A rover's gearbox and axle are joined by a shaft that bends at both ends and changes its length. Please design the gearbox half.

The joint centres are 87.3 mm apart at rest, 5 mm more or less as the axle moves. At the gearbox a cup with an 8.1 mm bore reaches 2.6 mm past the joint's centre toward you. A 2 mm pin crosses it through a barrel of 4 x 6 mm, which sits in your end. The joint bends up to 30 degrees.

The axle's half is a 4.95 mm rod that ends 35.3 mm from your joint's centre at rest. A 2 mm pin, 8 long, crosses the rod 38.8 mm from that centre, and must carry the torque and limit the travel.

A rubber boot, 29 mm long, keeps sand out; it grips an 8 mm diameter for 3 mm at each end. The torque reaches 0.93 N m. Four a year.

Length change and torque can share one feature: a slot in which the rod's cross pin slides. I cut one through each wall, 2.2 mm wide, with 10 mm between end centres, so the pin has 5 mm each way and the slot's ends are the stops.

The tube is 8 mm outside for the boot and 5 mm inside for the rod. It ends 56 mm from the joint, so about 21 mm of rod lie inside at rest and 16 when drawn out. The bore goes 28 mm deep, 2 mm more than the rod needs when pushed in. The boot grips the tube on both sides of the slots.

It is turned from 42CrMo4 bar, with a 7.95 mm ball at the closed end that is hardened where the barrel works. A 4 mm neck lets the cup swing 30 degrees, and carries the torque at 16 × 930/(π × 4³) = 74 MPa.

The model, in OpenSCAD:

```openscad
// Prop sleeve.

$fn = 96;

WHEELBASE = 330;
TYRE_D = 127;
AXLE_Z = TYRE_D / 2;
SHAFT_D = 5;
LEAD = 0.3;  // chamfer of shaft ends, bores and seats
JOINT_BALL = 7.95;
JOINT_NECK = 4;
NECK_END = 7;
NECK_ROUND = 1.2;
JOINT_SLOT = 2.2;
JOINT_SLOT_FLOOR = 2.95;
BARREL_D = 4;
DRIVE_CUP = 14;
SLEEVE_D = 8;
SLEEVE_END = 56;
SLEEVE_BORE = 28;
SLEEVE_DRILL = 4.8;
SLIDER_END = 52;
SLIDER_PIN = 3.5;
PLUNGE = 5;
PINION_END = 24.5;
MODULE = 0.5;
OUTPUT_TEETH = 45;
OUTPUT_Z = 88;
PROP_Y = 43.5;
AXLE_JOINT = [0, PINION_END + DRIVE_CUP, 0];
FRONT_AT = [MODULE * OUTPUT_TEETH / 2, OUTPUT_Z];
BOX_JOINT = [FRONT_AT[0], WHEELBASE / 2 - PROP_Y, OUTPUT_Z - AXLE_Z];
PROP = BOX_JOINT - AXLE_JOINT;
PROP_PIN = norm(PROP) - SLIDER_END + SLIDER_PIN;

SLEEVE_GROUND = SLEEVE_BORE - SLEEVE_END;
SLEEVE_DRILLED = SLEEVE_GROUND + 1;

eps = 0.1;

function drill_point(d) = d / 2 / tan(59);

// Points of an arc about a centre, both ends included.
function arc(centre, r, from, to) =
    let (n = ceil(abs(to - from) / 360 * $fn))
    [for (i = [0 : n])
        let (a = from * (1 - i / n) + to * (i / n))
        centre + r * [cos(a), sin(a)]];

// Half of the sleeve's section: the outside going up, then the bore going down.
module half_section() {
    round_x = JOINT_NECK / 2 + NECK_ROUND;
    round_z = -sqrt(pow(JOINT_BALL / 2 + NECK_ROUND, 2) - pow(round_x, 2));
    touch = atan2(round_z, round_x);  // where the neck's round meets the ball

    polygon(concat(
        [
            [SLEEVE_D / 2 - LEAD, -SLEEVE_END],
            [SLEEVE_D / 2, -SLEEVE_END + LEAD],
            [SLEEVE_D / 2, JOINT_NECK - SLEEVE_D - NECK_END],
            [JOINT_NECK / 2, -NECK_END]
        ],
        arc([round_x, round_z], NECK_ROUND, 180, touch + 180),
        arc([0, 0], JOINT_BALL / 2, touch, 90),
        [
            [0, SLEEVE_DRILLED + drill_point(SLEEVE_DRILL)],
            [SLEEVE_DRILL / 2, SLEEVE_DRILLED],
            [SLEEVE_DRILL / 2, SLEEVE_GROUND],
            [SHAFT_D / 2, SLEEVE_GROUND],
            [SHAFT_D / 2, -SLEEVE_END + LEAD],
            [SHAFT_D / 2 + LEAD, -SLEEVE_END]
        ]
    ));
}

module ball_hole() {
    rotate([0, 90, 0])
        cylinder(d = BARREL_D, h = JOINT_BALL + 2 * eps, center = true);
}

module ball_slot() {
    translate([-JOINT_SLOT / 2, -JOINT_BALL / 2 - eps, -JOINT_SLOT_FLOOR])
        cube([JOINT_SLOT, JOINT_BALL + 2 * eps, JOINT_BALL]);
}

module pin_slot() {
    hull()
        for (side = [-1, 1])
            translate([0, 0, -PROP_PIN + side * PLUNGE])
                rotate([90, 0, 0])
                    cylinder(d = JOINT_SLOT, h = 2 * SLEEVE_D, center = true);
}

difference() {
    rotate_extrude() half_section();
    ball_hole();
    ball_slot();
    pin_slot();
}
```
